At the loading place of a pallet conveyor, a steel plate along each side centres the pallet. On one side that plate has nothing to stand on. This part carries it from the conveyor's beam.

Heights count from the beam's top, distances outward from its side face:

- The beam is a steel channel with a flat upright side, free for welding. Its top is free for 4 mm in from that side. At the end where pallets arrive, the beam stops 90 mm short of the plate's end. A cheek 8 mm thick stands on its side there, under 118 mm of the plate, with its top 4 mm below the beam's.
- The plate is 8 mm thick, 900 mm long and 70 mm wide. Its underside is 57 mm up, and its inner edge, which the pallet touches, is 27 mm out. Over the 200 mm where pallets arrive, that edge slants back to 61 mm out.
- The pallet's underside is 20 mm up. Above that, nothing may stand nearer the pallet than that edge.
- A 10 kN pallet that arrives off centre pushes outward with 2 kN, 61 mm up, anywhere along the plate.
- Pallets knock it all day.
- One for each conveyor line, 150 a year.

The plate has to stand 57 mm up and clear of the pallet, which calls for a foot and an upright. A rolled angle is both in one piece, so this is S235 angle, 60 x 60 x 5 mm, sawn to 850 mm.

One leg lies flat, with its edge welded to the beam and its underside 3 mm below the beam's top. The other stands up at its outer end, and the plate is welded onto its upper edge, exactly 57 mm up. The upright's inner face is 55 mm out, 28 mm behind the edge that the pallet touches.

Where pallets arrive, the plate's edge slants back. An upright as long as the plate would stand up to 6 mm nearer the pallet than that edge over its last 35 mm, and a pallet far off centre could strike its blunt end. So the angle is 50 mm shorter than the plate and set flush with the plate's other end; the plate's edge then stays at least 2.5 mm ahead of the upright. A push at the plate's tip bends its free 50 mm with 2 kN x 50 mm = 100 N m. Where the angle ends, the plate is still 44.5 mm wide, so that is 100 000 / (8 x 44.5² / 6) = 38 MPa.

The push bends the angle with 2 kN x 61 mm = 122 N m. Spread over the 810 mm that the beam backs, that is about 36 MPa. A push at the arriving end acts 90 mm past the beam, spreads less and brings roughly 200 MPa to the leg there, still inside S235, which yields at 235 MPa. Only 3 mm of the leg's edge meets the beam's side, and a weld no deeper than that would see 200 x (5/3)² = 556 MPa and tear. So two welds run along all 810 mm, about 5 mm apart: one on the beam's top and a 5 mm fillet under the leg. The leg stands only 2 mm above the beam's top, and a fillet of that height would be 1.4 mm thick, where a weld under load needs at least 3 mm. The top one is therefore built up to 3 mm thick and laps over the leg's edge. At 200 MPa the leg loads each millimetre of them with 200 x 5² / 6 = 833 N mm, and the top one carries 833 / 5 / 3 = 56 MPa. At the cheek the lower fillet runs along the cheek's outer face, across a gap of 1 mm.

CAD program (CadQuery, mm):

```python
"""Short guide. It runs along z from its end where pallets arrive, 50 in from the plate's.
The origin is the angle's outer corner, 3 below the beam's top and 60 out from its side; x points up and y toward the beam."""

import cadquery as cq

CENTRING_L = 900

width, height, wall = 60, 60, 5
length = CENTRING_L - 50  # the plate's slanted edge stays ahead of the upright

result = (
    cq.Workplane("XY")
    .polyline([(0, 0), (width, 0), (width, wall), (wall, wall), (wall, height), (0, height)])
    .close()
    .extrude(length)
)
```
